Round a generator's 900 mm cooling fan stands a rolled ring of 2 mm sheet, 934 mm across outside and 100 mm long, and this part gives its free end a face to which the finger guard is bolted. The guard comes in two 3 mm halves, 1,000 mm across, that meet on the vertical centre line; each has four holes for M8 bolts on a 970 mm circle, 20 and 60 degrees above and below the horizontal. The bolts reach 9 mm behind the guard and are put in from the engine side once the cooling pack is in place, with no hand behind them. The fan tips run only 15 mm inside the ring, so it has to stay round; 200 sets are built a year.

A thin rolled ring has no face to bolt to and is easily pushed out of round, so it gets a flat, stiff collar. This is laser cut from 8 mm S235, drilled and tapped, then welded on and powder coated with the ring.

- **Bore:** 934.4 mm slips over the 934 mm ring with 0.2 mm all round. The collar then pulls the sheet to a true circle before welding, which protects the 15 mm at the fan's tips.
- **Thickness:** nobody can hold a nut behind it, so the eight M8 threads are in the collar itself. 8 mm gives a thread as long as the bolt is thick, and the bolts use all of it.
- **Outside:** 1,000 mm, flush with the guard. The face is 32.8 mm wide and leaves 11 mm of steel outside each thread and nearly 14 mm inside.

The model, in FreeCAD:

```python
"""Guard rim."""

import math
import FreeCAD as App
import Part
from FreeCAD import Vector

SHEET = 2
AFT = Vector(1, 0, 0)
RING_BORE = 930
GUARD_D = 1000
GUARD_CIRCLE = 970
GUARD_RIM = 8


def polar(radius, degrees):
    return radius * math.cos(math.radians(degrees)), radius * math.sin(math.radians(degrees))


def rod(diameter, start, end, centre=(0, 0)):
    return Part.makeCylinder(diameter / 2, end - start, Vector(start, *centre), AFT)


def holes(centres, diameter, start, end):
    return [rod(diameter, start, end, centre) for centre in centres]


def guard_bolts():
    return [polar(GUARD_CIRCLE / 2, half + turn) for half in (0, 180) for turn in (-60, -20, 20, 60)]


rim = rod(GUARD_D, -GUARD_RIM, 0)
rim = rim.cut(rod(RING_BORE + 2 * SHEET + 0.4, -GUARD_RIM, 0))
result = rim.cut(holes(guard_bolts(), 8, -GUARD_RIM, 0))
Part.show(result)
```
